- Sets by hand how fast trapped air leaves the end cushion of an air cylinder, and must keep its setting under vibration.
- Heights are from the edge of the seat, a 1.5 mm hole through which the air leaves downward. Air arrives from the side at 0.9 mm.
- The housing above it: 2.5 mm core hole; M3 × 0.5 thread from 0.8 to 4.9 mm; 6 mm reamed bore from 5.4 mm upward.
- A retaining ring, 4.9 mm inside, has its underside at 10 mm and must stop the part from being screwed out.
- Seal to the bore: O-ring 4.4 × 1 mm.
- Air pulses of about 1 MPa; 0 to 50 °C.
- Turned from above with a flat screwdriver.
- 4,000 a year.

Everything here is round except the screwdriver slot, so I turn it from free-cutting steel bar, slot it and plate it with nickel. The tip is a slim cone, from 0.8 to 2 mm across in 2.2 mm. It closes the 1.5 mm hole gradually, over about the last two and a half turns of the 0.5 mm pitch.

A 5.9 mm collar guides the needle in the bore. Its 4.4 mm groove leaves 0.8 mm for the 1 mm ring, a 20% squeeze that seals and whose friction also holds the setting. With the cone shut, the collar is still 0.4 mm above the bore's floor, so the cone closes first. Upward, the collar meets the retaining ring after three turns. There 1 MPa on the 6 mm bore pushes with 28 N, little for an M3 thread. The 4.6 mm head passes through the ring and carries a slot 0.8 mm wide and 1.2 mm deep.

The part in build123d (millimetres):

```python
"""Cushion needle."""

from build123d import *

lead_in = 0.3
needle_d = 3
needle_top, needle_head_d, needle_slot_w, needle_slot = 11.8, 4.6, 0.8, 1.2
needle_collar_d, needle_collar = 5.9, (6.3, 9)
needle_groove_d, needle_groove = 4.4, (7, 8.3)
needle_relief_d, needle_relief = 2.3, 1.3
needle_thread_from, needle_stem_d, needle_tip_d, needle_cone = 1.6, 2, 0.8, (-0.8, 1.4)
UNDER_TOP = (Align.CENTER, Align.CENTER, Align.MAX)
needle_outline = [(needle_tip_d / 2, needle_cone[0]), (needle_stem_d / 2, needle_cone[1]), (needle_stem_d / 2, needle_thread_from),
                  (needle_d / 2 - lead_in, needle_thread_from), (needle_d / 2, needle_thread_from + lead_in), (needle_d / 2, needle_collar[0]),
                  (needle_collar_d / 2, needle_collar[0]), (needle_collar_d / 2, needle_collar[1]), (needle_head_d / 2, needle_collar[1]), (needle_head_d / 2, needle_top)]

with BuildPart() as needle:
    with BuildSketch(Plane.XZ):
        Polygon((0, needle_cone[0]), *needle_outline, (0, needle_top), align=None)
        with Locations((needle_groove_d / 2, needle_groove[0])):
            Rectangle(needle_collar_d, needle_groove[1] - needle_groove[0], align=Align.MIN, mode=Mode.SUBTRACT)
        with Locations((needle_relief_d / 2, needle_collar[0] - needle_relief)):
            Rectangle(needle_collar_d, needle_relief, align=Align.MIN, mode=Mode.SUBTRACT)
    revolve(axis=Axis.Z)
    with Locations((0, 0, needle_top)):
        Box(needle_collar_d, needle_slot_w, needle_slot, align=UNDER_TOP, mode=Mode.SUBTRACT)

result = needle.part
```
